Four corner posts hang a drone's battery bay from its deck, each carrying 80 N downward and, through a leg bracket on its outer face, a 340 N landing load. Heights count from the bay floor: the deck lies at 110.5 mm, and floor and deck each send two M3 screws into the post, 14 mm apart along the bay; M2.5 side-panel screws come at 5.5 and 47.5 mm, and M4 bracket screws pass outward from inside at 68.5 and 84.5 mm, where the battery slides by 1.5 mm away. The bay's end face takes M3 screws at 17, 41.5, 67.5 and 92 mm at the front, while at the rear a latch turns about the 41.5 mm screw and needs a 3 mm stop pin at 49 mm and an M4 × 9 ball plunger at 55.5 mm; 1,200 posts a year.

Every neighbour arrives at a flat face, so a length of flat bar does the job: 7075, 25.4 × 6.35 mm, sawn to 110.5 mm. Only drilling, tapping and countersinking remain, and a reamer for the stop pin's hole: at 2.97 mm it holds the 3 mm pin by its press fit, and a drill alone would cut it too wide. The 6.35 mm thickness leaves about 1.7 mm of metal on each side of the M3 threads in the ends and edges, and the hard alloy gives those threads their strength.

Both edges get the same pattern, with the front panel's threads as well as the latch's holes. The post is also symmetrical about the middle of its width, so one part fits all four corners. A few unused holes cost less than a second part number.

The bracket holes are countersunk on the inner face, because a raised M4 head would foul the battery at 1.5 mm. The M2.5 threads go right through. A smaller hole runs on across the full width behind the plunger, so its pressure can be set from the other edge. The end threads are 8 mm deep; 80 N on two M3 screws is light.

CAD program (FreeCAD, mm):

```python
"""Bay post. x is outward; one post serves all four corners."""

import math
import FreeCAD as App
import Part
from FreeCAD import Vector

ARM_Z = 335
PITCH = {2: 0.4, 2.5: 0.45, 3: 0.5, 4: 0.7}
TAP_DRILL = {2: 1.6, 2.5: 2.05, 3: 2.5, 4: 3.3}
CLEAR = {2: 2.4, 2.5: 2.9, 3: 3.4, 4: 4.5}
SINK = {3: 6.8, 4: 9.1}  # countersinks for ISO 10642
THREAD = {"block": 7.5, "keeper": 6, "wall": 6, "case": 7, "mount": 3.6, "motor": 7, "mast": 4.4, "post end": 8, "post edge": 6, "plunger": 10.5, "bracket": 9}  # depths of the blind threads
SMALL_LEAD_IN = 0.3
BLOCK_H = 35
DOWEL_D = 4
DOWEL_HOLE = 3.97
SHEET = 1.52
DECK_Z = ARM_Z - BLOCK_H / 2
BAY_POST = (6.35, 25.4)
BAY_FLOOR_Z = 205.5
END_SCREW_Y = 7
BAY_TOP = DECK_Z - SHEET
FRONT_SCREW_Z, SIDE_SCREW_Z, BRACKET_SCREW_Z = (222.5, 247, 273, 297.5), (211, 253), (274, 290)
TURN_LATCH_Z = FRONT_SCREW_Z[1]
STOP_R = 7.5
STOP_D = 3
STOP_L = 8
STOP_OUT = 2
DETENT_R = 14
DOWEL_PRESS = DOWEL_D - DOWEL_HOLE
DOWN = Vector(0, 0, -1)


def tan(degrees):
    return math.tan(math.radians(degrees))


def drilled(d, depth, flat=False):
    """The room of a hole that goes down from z = 0 and ends in the drill's point."""
    hole = Part.makeCylinder(d / 2, depth, Vector(0, 0, 0), DOWN)
    if flat:
        return hole
    return hole.fuse(Part.makeCone(d / 2, 0, d / 2 * tan(20), Vector(0, 0, -depth), DOWN))


def tapped(m, depth):
    """A blind thread, drilled three pitches deeper."""
    thread = Part.makeCylinder(m / 2, depth, Vector(0, 0, 0), DOWN)
    return thread.fuse(drilled(TAP_DRILL[m], depth + 3 * PITCH[m]))


def mouth(d, wide):
    """A 90 degree countersink or lead-in at z = 0."""
    return Part.makeCone(wide / 2, d / 2, (wide - d) / 2, Vector(0, 0, 0), DOWN)


def sink(part, tool, way, *points):
    """Cuts a hole at each point, into a face that looks that way."""
    turn = App.Rotation(Vector(0, 0, 1), Vector(*way))
    for point in points:
        part = part.cut(tool.transformed(App.Placement(Vector(*point), turn).toMatrix()))
    return part


BAY_H = BAY_TOP - BAY_FLOOR_Z
POST_STOP_Z, POST_PLUNGER_Z = (TURN_LATCH_Z + r - BAY_FLOOR_Z for r in (STOP_R, DETENT_R))

thick, wide = BAY_POST
post = Part.makeBox(thick, wide, BAY_H, Vector(-thick / 2, -wide / 2, 0))
for s in (1, -1):
    post = sink(post, tapped(3, THREAD["post end"]), (0, 0, s), *[(0, k * END_SCREW_Y, BAY_H * (s > 0)) for k in (1, -1)])
    post = sink(post, tapped(3, THREAD["post edge"]), (0, s, 0), *[(0, s * wide / 2, z - BAY_FLOOR_Z) for z in FRONT_SCREW_Z])
    post = sink(post, drilled(4, THREAD["plunger"], flat=True), (0, s, 0), (0, s * wide / 2, POST_PLUNGER_Z))
    post = sink(post, drilled(STOP_D - DOWEL_PRESS, STOP_L - STOP_OUT + 1.2), (0, s, 0), (0, s * wide / 2, POST_STOP_Z))
    post = sink(post, mouth(STOP_D - DOWEL_PRESS, STOP_D + 2 * SMALL_LEAD_IN), (0, s, 0), (0, s * wide / 2, POST_STOP_Z))
post = sink(post, drilled(TAP_DRILL[4], wide + 1), (0, 1, 0), (0, wide / 2, POST_PLUNGER_Z))  # the plunger is set from behind
post = sink(post, drilled(2.5, thick + 1), (1, 0, 0), *[(thick / 2, 0, z - BAY_FLOOR_Z) for z in SIDE_SCREW_Z])
for tool in (drilled(CLEAR[4], thick + 1), mouth(CLEAR[4], SINK[4])):
    post = sink(post, tool, (-1, 0, 0), *[(-thick / 2, 0, z - BAY_FLOOR_Z) for z in BRACKET_SCREW_Z])

result = post
Part.show(result)
```
